This arm turns a steering link from a servo's output shaft, outdoors and wet, with 2.94 N m at stall. The shaft has a 25-tooth spline of 5.9 mm, 3.8 mm long, and an M3 x 6 screw with a 5.7 mm head in its end. Measured from that end face, the servo's boss lies 4.0 mm below and there is 7 mm of room above. Links of 1.4 mm wire must hook in at several radii, from 18 mm or less to at least 28 mm. Make 50,000 a year.

Glass-filled nylon is stiff enough and does not rust, and a splined core pin moulds the teeth at no extra cost.

- The socket is 3.5 mm deep, which keeps the neck 0.5 mm off the boss. At stall its 25 teeth see about 40 MPa. The neck is 9.5 mm across, so 1.8 mm of wall holds them in.
- A 1.2 mm web seats on the shaft's end, under the screw. That leaves 4.8 mm of thread in the shaft, and the head sits in a 6.6 mm recess.
- Six holes of 1.5 mm run from 16 to 32 mm at 3.2 mm pitch.
- The arm is 3.2 mm thick. At its root, 11.4 mm from the axis, it is nearly 13 mm wide, and a stall pull of 92 N at the last hole gives 92 x 20.6 / 80 = 24 MPa.
- The hub is 5.7 mm thick and ramps down to the arm. Two pockets under the ramp keep the nylon from being thick enough to sink.

The part in build123d (millimetres):

```python
"""Horn. Its origin lies on the shaft's axis in the neck's underside, 3.5 mm below the shaft's end face; +z points away from the servo."""

from math import acos, asin, cos, degrees, pi, radians, sin, tan
from typing import NamedTuple
from build123d import *

class Gear(NamedTuple):
    """Involute teeth, with the first tooth on +x."""
    module: float
    teeth: int
    shift: float
    pressure_angle: float = 20
    backlash: float = 0.02
    short: float = 0  # modules by which the tips are turned down, for a land of 0.4 modules

    @property
    def pitch_r(self):
        return self.module * self.teeth / 2

    @property
    def tip_r(self):
        return self.pitch_r + self.module * (1 + self.shift - self.short)

    @property
    def root_r(self):
        return self.pitch_r - self.module * (1.25 - self.shift)

    @property
    def base_r(self):
        return self.pitch_r * cos(radians(self.pressure_angle))

    @property
    def stub_r(self):
        """Tip radius of teeth turned down to half a module above the pitch circle; the horn does not use it."""
        return round(self.pitch_r + self.module * 0.5, 2)

    @property
    def pilot_d(self):
        """Diameter of the hole drilled before a toothed hole is broached; the horn does not use it."""
        return round(2 * self.root_r + 0.6 * self.module, 1)

    def half_tooth(self, r):
        """Half of a tooth's thickness at radius r, in degrees."""
        flank, there = radians(self.pressure_angle), acos(min(self.base_r / r, 1))
        thickness = self.module * (pi / 2 + 2 * self.shift * tan(flank)) - self.backlash
        return degrees(thickness / 2 / self.pitch_r + tan(flank) - flank - tan(there) + there)

    def point(self, tooth, side, r):
        return polar(r, 360 * tooth / self.teeth + side * self.half_tooth(r))


DRAFT = 0.6
ROOT_R = 0.4
SPLINE = Gear(0.22, 25, 0.6, 30, 0)
SPLINE_D = 5.9
HORN_THREAD = 3
SOCKET_DEPTH = 3.5
HORN_WEB = 1.2
NECK_D, NECK_H = 9.5, 2.2
HUB_D, HUB_T, HUB_BEVEL_W, HUB_BEVEL_H, ARM_T, ARM_DROP = 13.8, 5.7, 0.5, 0.8, 3.2, 1
RAMP_FROM, RAMP_TO, HORN_REACH, TIP_W, TIP_BULGE, TIP_R = 6.6, 11.4, 36, 10.4, 2.2, 2.5
HORN_HOLES, HOLE_FIRST, HOLE_PITCH, HOLE_D = 6, 16, 3.2, 1.5
HORN_RECESS_D = 6.6
CORING_L, CORING_W, CORING_X, CORING_Y, CORING_SKIN = 6, 3, 8.8, 2.5, 2.2  # pockets under the ramp
UP = (0, 0, 1)


def polar(r, angle):
    return r * cos(radians(angle)), r * sin(radians(angle))


def level(z):
    return Plane.XY.offset(z)


def teeth(gear, tip_r=None):
    """The outline of a gear, with its tips turned down to tip_r if that is given."""
    tip_r = tip_r or gear.tip_r
    start = max(gear.base_r, gear.root_r)
    with BuildLine(mode=Mode.PRIVATE) as tooth:
        for side in (-1, 1):
            ThreePointArc(*[gear.point(0, side, r) for r in (start, (start + tip_r) / 2, tip_r)])
            if start > gear.root_r:
                Line(gear.point(0, side, gear.root_r), gear.point(0, side, start))
        RadiusArc(gear.point(0, 1, tip_r), gear.point(0, -1, tip_r), tip_r)
        RadiusArc(gear.point(1, -1, gear.root_r), gear.point(0, 1, gear.root_r), gear.root_r)
    return Face(Wire([edge.rotate(Axis.Z, 360 * k / gear.teeth) for k in range(gear.teeth) for edge in tooth.edges()]))


def horn_plan():
    flank = degrees(asin((HUB_D - TIP_W) / 2 / (HORN_REACH - TIP_BULGE)))
    root, tip = polar(HUB_D / 2, 90 - flank), (HORN_REACH - TIP_BULGE, TIP_W / 2)
    with BuildSketch(level(NECK_H), mode=Mode.PRIVATE) as plan:
        with BuildLine():
            ThreePointArc(root, (-HUB_D / 2, 0), (root[0], -root[1]))
            ThreePointArc(tip, (HORN_REACH, 0), (tip[0], -tip[1]))
            Line(root, tip)
            Line((root[0], -root[1]), (tip[0], -tip[1]))
        make_face()
        fillet(plan.vertices().group_by(Axis.X)[-1], TIP_R)
    return plan.sketch


top = NECK_H + HUB_T
arm_top = top - ARM_DROP
arm_low = arm_top - ARM_T
with BuildPart() as horn:
    extrude(horn_plan(), amount=HUB_T, dir=UP)
    draft(horn.faces().filter_by(Plane.XY, reverse=True), level(NECK_H), DRAFT)
    # The hub's bevels run out along the ramps
    for end in (0, -1):
        face = horn.faces().sort_by(Axis.Z)[end]
        chamfer(face.edges(), HUB_BEVEL_W, HUB_BEVEL_H, reference=face)
    with BuildSketch(Plane.XZ):
        Polygon((-HUB_D, NECK_H), (RAMP_FROM, NECK_H), (RAMP_TO, arm_low), (HORN_REACH + 1, arm_low),
                (HORN_REACH + 1, arm_top), (RAMP_TO, arm_top), (RAMP_FROM, top), (-HUB_D, top), align=None)
    extrude(amount=HUB_D, both=True, mode=Mode.INTERSECT)
    with BuildSketch(Plane.XZ) as neck:
        Polygon((0, 0), (NECK_D / 2 - 0.05, 0), (NECK_D / 2, NECK_H), (0, NECK_H), align=None)
        fillet(neck.vertices().group_by(Axis.Y)[0].sort_by(Axis.X)[-1], ROOT_R)
    revolve(axis=Axis.Z)
    fillet(horn.edges().filter_by(GeomType.CIRCLE).filter_by(lambda e: abs(e.radius - NECK_D / 2) < 0.01), ROOT_R)
    # Socket for the 25T spline, screw hole and recess
    extrude(teeth(SPLINE, SPLINE_D / 2), amount=SOCKET_DEPTH, dir=UP, mode=Mode.SUBTRACT)
    with BuildSketch(Plane.XZ):
        hole, recess, seat = HORN_THREAD / 2 + 0.1, HORN_RECESS_D / 2, SOCKET_DEPTH + HORN_WEB
        Polygon((0, 0), (SPLINE_D / 2 + 0.1, 0), (hole, SPLINE_D / 2 + 0.1 - hole), (hole, seat), (recess - 0.1, seat), (recess, top - 0.2),
                (recess + 0.2, top), (0, top), align=None)
    revolve(axis=Axis.Z, mode=Mode.SUBTRACT)
    with BuildSketch(level(arm_top - CORING_SKIN)):
        with Locations((CORING_X, 0)):
            with GridLocations(0, 2 * CORING_Y, 1, 2):
                RectangleRounded(CORING_L, CORING_W, 1)
    extrude(amount=-HUB_T, taper=-2 * DRAFT, mode=Mode.SUBTRACT)
    with Locations(*[(HOLE_FIRST + k * HOLE_PITCH, 0, arm_top) for k in range(HORN_HOLES)]):
        Hole(HOLE_D / 2)

result = horn.part
```
